A small gear motor has to hang off the end of a wooden carrier inside a box. Design what joins them. The datum is the output shaft's axis at the motor's face, with y sideways and z up, in mm.

- Motor: face 10 wide, from z = −6 to 6. A 4 mm boss surrounds the shaft, with M1.6 threaded holes at z = ±4.5. The motor can, 12 across with its sides flattened to 10 wide, is centred at z = −12 and sticks out 9.9 past the face.
- Carrier: its end face spans y = −33 to −21 and z = −9 to 9, with 1.6 mm pilot holes at y = −27, z = ±4. The motor can be set along the shaft to suit.
- A 10 mm coupling turns 3 mm in front of the motor's face. Screw heads must clear it too.
- Loads: motor 19 g, stall torque 35 mN·m.
- 300 a year, indoors.

Everything it touches lies in parallel planes, so a flat plate does the job with no bends. At 1 mm thick, with 0.5 mm screw heads, it leaves 1.5 mm to the coupling.

The load acts in the plate's own plane. Motor weight on a 27 mm arm plus stall torque gives about 40 mN·m, or 5 N on each of the two carrier screws, 8 mm apart. Even across the shaft and screw holes that is only a few MPa.

The motor can sticks out through the plate's plane, so the lower edge is cut back to z = −5.6, clearing it by 0.4 mm. A closed hole for the lower motor screw would then leave a strip only 0.2 mm wide, so that hole is a slot open at the edge.

A 4.2 mm hole locates the motor on its boss. Laser cutting from 5052 sheet makes the whole outline without tooling, and tumbling takes off the burrs.

CAD program (build123d, mm):

```python
"""Motor plate."""

from build123d import *

BOX_D = 70
WALL = 5
IN_Y = BOX_D / 2 - WALL
CLEAR = 0.2
MID_Y = 3
CRANK_Z = 38
GEARBOX, MOTOR_OFFSET, MOTOR_CAN, MOTOR_HOLES = (10, 24, 9.3), 12, (12, 15.2), 9  # the plate takes its two M1.6 screws and its 4 mm boss
PLATE_T, PLATE_H, PAN_SCREW, MOTOR_SCREW = 1, 15, (2.2, 9.5), (1.6, 3, 2.4)
CARRIER_T = 12
PLATE_SCREWS = [(-IN_Y + CARRIER_T / 2, CRANK_Z + side * 4) for side in (-1, 1)]  # into the carrier's end: y, z


def motor_plate_outline():
    """Round the motor's shaft, and cut away over its can; x is the box's y, and y its z."""
    root, tip, top, low, screw = 1 - IN_Y - MID_Y, GEARBOX[0] / 2, PLATE_H / 2, -MOTOR_OFFSET + MOTOR_CAN[0] / 2 + 0.4, (MOTOR_SCREW[0] + CLEAR) / 2
    with BuildSketch() as plate:
        Polygon((root, -top), (-tip - 2, -top), (-tip, low), (tip, low), (tip, top), (root, top), align=None)
        fillet(plate.vertices(), 1)
        Circle(2.1, mode=Mode.SUBTRACT)
        with Locations((0, MOTOR_HOLES / 2)):
            Circle(screw, mode=Mode.SUBTRACT)
        with Locations((0, -MOTOR_HOLES / 2 - 2)):
            SlotCenterToCenter(4, 2 * screw, rotation=90, mode=Mode.SUBTRACT)
        with Locations(*[(y - MID_Y, z - CRANK_Z) for y, z in PLATE_SCREWS]):
            Circle((PAN_SCREW[0] + CLEAR) / 2, mode=Mode.SUBTRACT)
    return plate.sketch


with BuildPart() as plate:
    extrude(motor_plate_outline(), PLATE_T)

result = plate.part
```
